This is the visible upper half of a robot vacuum's dust station, round a bag chamber. Datum: the station's centre, on the floor; y to the back, sizes in mm.
- It stands on a lower body at z 133: 317 x 112.6, corners R30, with two pegs of 3.8 at (0, ±40).
- Four 2.9 screws come up at (±138, ±34) into posts of the chamber, which end at z 135 and clamp this part.
- The chamber drops in from above; its flange is 313 x 108.7, at z 270 to 272.5.
- A dust duct passes at x -148 to -116, y ±17, a fan collar of 65 at (80, 4), the lid switch's plug through the lower body's opening at x 16 to 42, y -47 to -31. The switch itself, 2.6 thick, is glued inside this part's wall at +x, just under the chamber's flange.
- The lid closes at z 272. It turns 100 degrees on two 3 x 55 pins at y 63, z 269, centred at x ±95. At each it has seven knuckles, 4.2 wide, 9 apart.
- 30,000 a year, seen from all sides.

The body carries no suction, as the chamber does that; it has to look good, locate the lid and tie the parts together. I mould it in ABS as an open box with 3 mm walls.

It is 139 mm deep, so draft matters. The walls widen upward by 0.55 degrees, which gives 319.7 mm at the rim, and lets the mould draw without a line on the visible faces. A small chamfer at the foot turns the seam into a deliberate groove.

The floor is 2 mm thick, the space between lower body and posts, and about half of it is opening: one slot of 306 x 50 mm passes the duct, a 70 mm hole the fan's collar, and a small one the plug. The strips that remain hold the screws and the peg holes.

Behind the rim, six knuckles at each hinge stand between the lid's seven. The pins are pressed into them, in bores of 2.95 mm, so the lid turns and the pins stay put.

The model, in build123d:

```python
"""Station upper body."""

import math
from build123d import *

WALL = 2
DRAFT = 0.6  # degrees
ROOT = 1
GATE_RELIEF = 0.8  # room for a gate's vestige
CLEAR = 3.2
TIGHT = 0.05
STATION = (317, 112.6)
STATION_R = 30
SEAM = 133
RIM = 272
STATION_WALL = 3
STATION_DRAFT = 0.55  # both halves of the upright body widen from the seam
STATION_TOWERS = [(x, y) for x in (-138, 138) for y in (-34, 34)]
FAN_AT = (80, 4)
FAN_COLLAR = 60
HINGE = (63, 269)
HINGE_X = 95
KNUCKLE = 4.2
PLUG_WAY = (16, 42, -47, -31)  # the opening in the deck over the lid switch's socket


def lean(height, angle=DRAFT):
    return height * math.tan(math.radians(angle))


def outline(*corners):
    """A polygon; a corner (x, y, r) is rounded."""
    with BuildSketch() as s:
        Polygon(*[c[:2] for c in corners], align=None)
        for x, y, r in (c for c in corners if len(c) > 2):
            fillet(s.vertices().sort_by_distance((x, y, 0))[0], r)
    return s.sketch


def rect(x0, x1, y0, y1, r=0):
    with BuildSketch() as s:
        with Locations(((x0 + x1) / 2, (y0 + y1) / 2)):
            RectangleRounded(abs(x1 - x0), abs(y1 - y0), r) if r else Rectangle(abs(x1 - x0), abs(y1 - y0))
    return s.sketch


def plate(w, h, r=0, at=(0, 0), grow=0):
    """A centred rectangle, grown all round."""
    return rect(at[0] - w / 2 - grow, at[0] + w / 2 + grow, at[1] - h / 2 - grow, at[1] + h / 2 + grow, r and max(r + grow, 0.3))


def disc(d, at=(0, 0)):
    with BuildSketch() as s:
        with Locations(at):
            Circle(d / 2)
    return s.sketch


def pad(sketch, z0, z1, angle=DRAFT, on=Plane.XY):
    """The sketch extruded from z0 to z1; it narrows on the way by the draft angle."""
    way = on.z_dir * math.copysign(1, z1 - z0)
    with BuildPart() as p:
        extrude(on.offset(z0) * sketch, amount=abs(z1 - z0), dir=way)
        if angle:
            draft([f for f in p.faces() if abs(f.normal_at().dot(way)) < 0.01], Plane(on.offset(z0).origin, z_dir=way), angle)
    return p.part


def slab(sketch, z0, z1):
    return pad(sketch, z0, z1, 0)


def pad_x(sketch, x0, x1, angle=DRAFT):
    """The sketch is drawn in y and z."""
    return pad(sketch, x0, x1, angle, Plane.YZ)


def eased(solid, level, r=ROOT, axis=Axis.Z):
    """The solid with the rim of its end face at that level rounded; cut out as a room, it leaves round inside corners."""
    with BuildPart() as p:
        add(solid)
        fillet(p.edges().filter_by_position(axis, level - 0.01, level + 0.01), r)
    return p.part


CUT = Mode.SUBTRACT


def station_outline(grow=0):
    return plate(*STATION, STATION_R, grow=grow)


LOWER_PEGS = [(0, -40), (0, 40)]
RIM_GROW = lean(RIM - SEAM, STATION_DRAFT)
HINGE_PIN, HINGE_HALF = (3, 55), 30
BODY_KNUCKLE = [(-7, RIM - HINGE[1]), (3.4, RIM - HINGE[1], 2.9), (3.4, -3, 2), (-7, -11)]
BODY_KNUCKLES, LID_KNUCKLES = [[x + k * (KNUCKLE + 0.3) for x in (HINGE_X, -HINGE_X) for k in range(-last, last + 1, 2)] for last in (5, 6)]


def about_hinge(*profile):
    return outline(*[(HINGE[0] + c[0], HINGE[1] + c[1], *c[2:]) for c in profile])


def knuckles(places, top, *profile):
    """The profile is drawn about the hinge's pin."""
    knuckle = pad_x(about_hinge(*profile), -KNUCKLE, KNUCKLE, 0) & pad(plate(KNUCKLE, 30, at=(0, HINGE[0])), top, HINGE[1] - 12)
    return [Pos(x, 0) * knuckle for x in places]


with BuildPart() as p:
    add(pad(station_outline(), SEAM, RIM, -STATION_DRAFT))
    chamfer(p.edges().group_by(Axis.Z)[0], 0.5)
    add(knuckles(BODY_KNUCKLES, RIM, *BODY_KNUCKLE))
    add(eased(pad(station_outline(-STATION_WALL), SEAM + WALL, RIM + 1, -STATION_DRAFT), SEAM + WALL, STATION_WALL / 2), mode=CUT)
    add(pad(plate(14, GATE_RELIEF, at=(0, STATION[1] / 2 + RIM_GROW - STATION_WALL)), RIM, RIM - 4), mode=CUT)  # clears the bag chamber's gate
    add([slab(s, SEAM, SEAM + WALL) for s in (plate(306, 50, 8), rect(*PLUG_WAY, 3), disc(FAN_COLLAR + 10, FAN_AT), *[disc(CLEAR, at) for at in STATION_TOWERS], *[disc(4, at) for at in LOWER_PEGS])], mode=CUT)
    add(pad_x(disc(HINGE_PIN[0] - TIGHT, HINGE), -HINGE_X - HINGE_HALF, HINGE_X + HINGE_HALF, 0), mode=CUT)

result = p.part
```
